- Smooth outer face for the left side of a robot's upper arm. It hides screw heads, and comes off when belts are tensioned.
- Datum: the arm plate's outer face; x runs from the shoulder axis to the elbow axis, 254 mm away.
- Plate outline: radius 49 mm round the shoulder and 34 mm round the elbow, joined by tangents.
- Fixing threads, M3: x = 100 and 226 on the centre line.
- Screw heads, 9.5 mm across and 2.75 high, at (112, −13.3) and (140, −10). Each may stand 3 mm higher or lower.
- A washer at x = 254, 19.8 mm across and 2.8 high, turns with the forearm and must not be touched.
- A motor drum of 51 mm radius surrounds the shoulder, and a stop block reaches x = 60.
- A fixed cowl passes 7.5 mm outside the plate.
- Load: light knocks. 120 a year.

The cowl leaves 7.5 mm, so the cover is 6 mm thick over all. It is a shallow printed ABS shell with a 2 mm rim on the plate's outline, and 3 mm of room inside for the 2.75 mm screw heads.

Over the elbow I deepen that room to 3.4 mm on a 22 mm circle. The turning washer then has 0.6 mm above it and 1.1 mm around it.

The shoulder end is cut off along a shallow curve that starts at about x = 62, clear of both drum and stop block. Two bosses of 11 mm stand on the plate under the screws, so tightening doesn't bend the shell. The heads sit in 7.5 mm recesses, 3 mm deep.

A long bevel falls by 1.7 mm toward the arm's back, and the crown's edges are rounded to 1.5 mm. The print is filled and painted.

The part in CadQuery (millimetres):

```python
"""Left upper cover."""

from math import asin, cos, sin
import cadquery as cq

LINK = 254
CLEARANCE = {2: 2.4, 2.5: 2.9, 3: 3.4, 4: 4.5, 5: 5.5, 6: 6.6, 8: 9}
UPPER_R = (49, 34)
UPPER_COVER_SCREWS = (100, 226)
COVER_T = 6
COVER_ROOM = 3
WASHER_ROOM = (22, 3.4)  # in the upper covers, where the elbow shaft's end washers turn
COVER_BLEND = 1.5


def link_outline(radii, inset=0):
    a, b = (r - inset for r in radii)
    lean = asin((a - b) / LINK)
    start, end = (a * sin(lean), a * cos(lean)), (LINK + b * sin(lean), b * cos(lean))
    return (
        cq.Workplane("XY")
        .moveTo(*start)
        .lineTo(*end)
        .threePointArc((LINK + b, 0), (end[0], -end[1]))
        .lineTo(start[0], -start[1])
        .threePointArc((-a, 0), start)
        .close()
    )


radii = UPPER_R
start = ((76, 52), (62, 8), (70, -52))
screws = [(s, 0) for s in UPPER_COVER_SCREWS]
facet = ((62, 8), (250, 36), (72, 45, -1.7))
washer = LINK


def plan(inset, height):
    first, middle, last = [(x + inset, y) for x, y in start]
    shoulder = (
        cq.Workplane("XY")
        .moveTo(*first)
        .threePointArc(middle, last)
        .lineTo(-60, last[1])
        .lineTo(-60, first[1])
        .close()
        .extrude(height)
    )
    return (
        link_outline(radii, inset)
        .extrude(height)
        .cut(shoulder)
        .edges("|Z")
        .filter(lambda e: e.Center().x < LINK / 2)
        .fillet(1.2 if inset else COVER_BLEND + 0.5)
    )


(a, b, deepest), top = [cq.Vector(*p) for p in facet], cq.Vector(0, 0, COVER_T)
bevel = cq.Plane(origin=a + top, xDir=b - a, normal=(b - a).cross(deepest - a))
above_bevel = cq.Workplane(bevel).rect(600, 600).extrude(50)


def on_rim(edge):
    """True for the outer edges of the top, not for the ridge between its two flats."""
    c = edge.Center()
    ridge = 100 < c.x < 200 and abs(c.y) < 30
    return c.z > 4 and not ridge


cover = plan(0, COVER_T).cut(above_bevel)
cover = cover.edges().filter(on_rim).fillet(COVER_BLEND)
cover = (
    cover.cut(plan(2, COVER_ROOM))
    .cut(cq.Workplane("XY").center(washer, 0).circle(WASHER_ROOM[0] / 2).extrude(WASHER_ROOM[1]))
    .union(cq.Workplane("XY").pushPoints(screws).circle(5.5).extrude(COVER_ROOM))
)
cover = (
    cover.copyWorkplane(cq.Workplane("XY", origin=(0, 0, COVER_T)))
    .pushPoints(screws)
    .cboreHole(CLEARANCE[3], 7.5, 3)
)

result = cover
```
